- Closes the flow behind the hub of an underwater thruster. It stands still while the propeller turns in front of it.
- Datum: on the thruster's axis, z toward the nose; the tail points to −z.
- Propeller hub: 39 mm in diameter, ending at z = −15.5. Two screw heads, 10 mm from the axis, reach z = −17.2.
- Surrounding nozzle: ends at z = −22, with a bore of about 80 mm. It has four slots, 90° apart and 2.8 mm wide, open to the rear from z = −16.5, with their floors at a radius of 41.5. These are the sizes at z = −16.5; toward the rear the slots widen by 1° a side, floors included.
- Room behind: to z = −65.
- Two thrusters in each vehicle stand tail up and must not trap air.
- Salt water, weed, knocks.
- 1,200 a year, six to a vehicle.

The nozzle is the only fixed thing within reach, so the cone stands on four fins that are cemented into its slots. At z = −16.5 they are 2.6 mm thick and reach a radius of 41.4, which leaves 0.1 mm at their sides and ends for cement. The fins' taper of 2° and the slots' of 1° widen this gap to 0.4 mm at z = −22, so the cement must be one that fills gaps, such as a thick epoxy.

Cone and fins are one polycarbonate moulding, tough enough for knocks. The cone begins at z = −16.5, 1 mm behind the turning hub, with a radius of 19.8 that carries on the hub's line. It closes to a small round tip at z = −47. The 2.2 mm wall leaves it hollow, and the propeller's screw heads turn inside.

The fins thin by 2° a side toward the tail, so they leave the mould. Plastic enters at the tip. Drilling out the sprue leaves a 2.5 mm hole, which vents the cone when it stands tail up.

The part in CadQuery (millimetres):

```python
"""Tail cone. Drilling out the sprue leaves a vent, so that the upright cones trap no air."""

import math
import cadquery as cq

NOZZLE_END = 22
CONE_R = 19.8
CONE_WALL = 2.2
TAIL_RIM, TAIL_TIP, TAIL_VENT, FIN_T, FIN_R, FIN_ROOT = -16.5, -47, 2.5, 2.6, 41.4, -30


def ogive(rim, tip, inset=0.0):
    """A cone's outside, or the hollow in it, as a solid."""
    way, radius, nose = math.copysign(1, tip - rim), CONE_R - inset, 2.5 - inset / 2
    end = cq.Vector(0, 0, tip - way * inset)
    shoulder = cq.Vector(nose, 0, tip - way * (1.1 + inset))
    centre, edge = cq.Vector(0, 0, rim), cq.Vector(radius, 0, rim)
    section = cq.Wire.assembleEdges(
        [
            cq.Edge.makeTangentArc(edge, cq.Vector(-0.03, 0, way), shoulder),
            cq.Edge.makeTangentArc(end, cq.Vector(1, 0, 0), shoulder),
            cq.Edge.makeLine(end, centre),
            cq.Edge.makeLine(centre, edge),
        ]
    )
    return cq.Workplane("XZ").add(section).toPending().revolve(360, (0, 0, 0), (0, 1, 0))


def tail_moulding():
    draft = 2 * (TAIL_RIM - FIN_ROOT) * math.tan(math.radians(2))
    side = [(0, TAIL_RIM), (FIN_R + 1, TAIL_RIM), (FIN_R + 1, -NOZZLE_END), (FIN_R - 3, -NOZZLE_END), (CONE_R - 4, FIN_ROOT), (0, FIN_ROOT)]
    fin = (
        cq.Workplane("XY", origin=(FIN_R / 2, 0, TAIL_RIM))
        .rect(FIN_R, FIN_T)
        .workplane(offset=FIN_ROOT - TAIL_RIM)
        .rect(FIN_R - draft, FIN_T - draft)
        .loft()
        .intersect(cq.Workplane("XZ").polyline(side).close().extrude(FIN_T, both=True))
    )
    tail = ogive(TAIL_RIM, TAIL_TIP)
    for i in range(4):
        tail = tail.union(fin.rotate((0, 0, 0), (0, 0, 1), 90 * i))
    return tail.cut(ogive(TAIL_RIM, TAIL_TIP, CONE_WALL))


moulding = tail_moulding()
tail = moulding.cut(cq.Workplane("XY").circle(TAIL_VENT / 2).extrude(2 * TAIL_TIP))

result = tail
```
